Four posts keep the deck of a small indoor robot at its height over the bottom plate.

- The bottom plate's top face is at z = 37 and the deck's underside at z = 181. The faces must end up parallel.
- The bottom plate is 8 mm thick and the deck 4 mm. Each has a 6.6 mm hole on the post's axis, and screws can be driven from below and from above.
- The posts stand at x = ±190, y = ±92 from the robot's centre. A wheel and a caster move nearby, so keep within 20 mm of the post's axis.
- Each carries up to 200 N along its length.
- The deck comes off for service.
- 8,000 a year, four to a robot.

The length between the faces is 144 mm, and all four must match or the deck rocks. Turning faces both ends square in the lathe, and free-cutting steel bar suits the drilling and tapping. Zinc plating protects it.

The load hardly matters: 200 N on the ring left round a 6 mm thread is 200 / 85 = 2.4 MPa. What sets the 12 mm diameter is the screw. It leaves 3 mm of wall round the M6 thread and a shoulder wider than the 6.6 mm holes. It also stays far inside the 20 mm allowed.

M6 × 16 screws reach 8 mm in through the bottom plate and 12 mm through the deck. Both ends are therefore threaded 15 mm deep, and the post fits either way up. The rims have 0.5 mm chamfers.

The part in CadQuery (millimetres):

```python
"""Chassis post, upright on its own axis. Its lower end is at z = 0 here, which is z = 37 in the robot."""

import math
import cadquery as cq

FLOOR_Z = 29
PLATE_T = 8
DECK_Z = 181
PLATE_TOP = FLOOR_Z + PLATE_T
POST_D = 12


def tan(degrees):
    return math.tan(math.radians(degrees))


def turned(profile):
    """A full turn of (radius, z) points about z."""
    return cq.Workplane("XZ").polyline(profile).close().revolve(360, (0, 0, 0), (0, 1, 0))


TAP_DRILL = {3: 2.5, 4: 3.3, 5: 4.2, 6: 5, 12: 10.2}


def tapped(d, depth):
    """Blind thread from z = 0 upwards, drilled one diameter deeper."""
    core = TAP_DRILL[d] / 2
    return turned([(0, 0), (d / 2, 0), (d / 2, depth), (core, depth), (core, depth + d), (0, depth + d + core / tan(59))])


POST_L = DECK_Z - PLATE_TOP
POST_THREAD = 15

thread = tapped(6, POST_THREAD)

result = (
    cq.Workplane("XY")
    .circle(POST_D / 2)
    .extrude(POST_L)
    .edges("%CIRCLE")
    .chamfer(0.5)
    .cut(thread)
    .cut(thread.rotate((0, 0, POST_L / 2), (1, 0, POST_L / 2), 180))
)
```
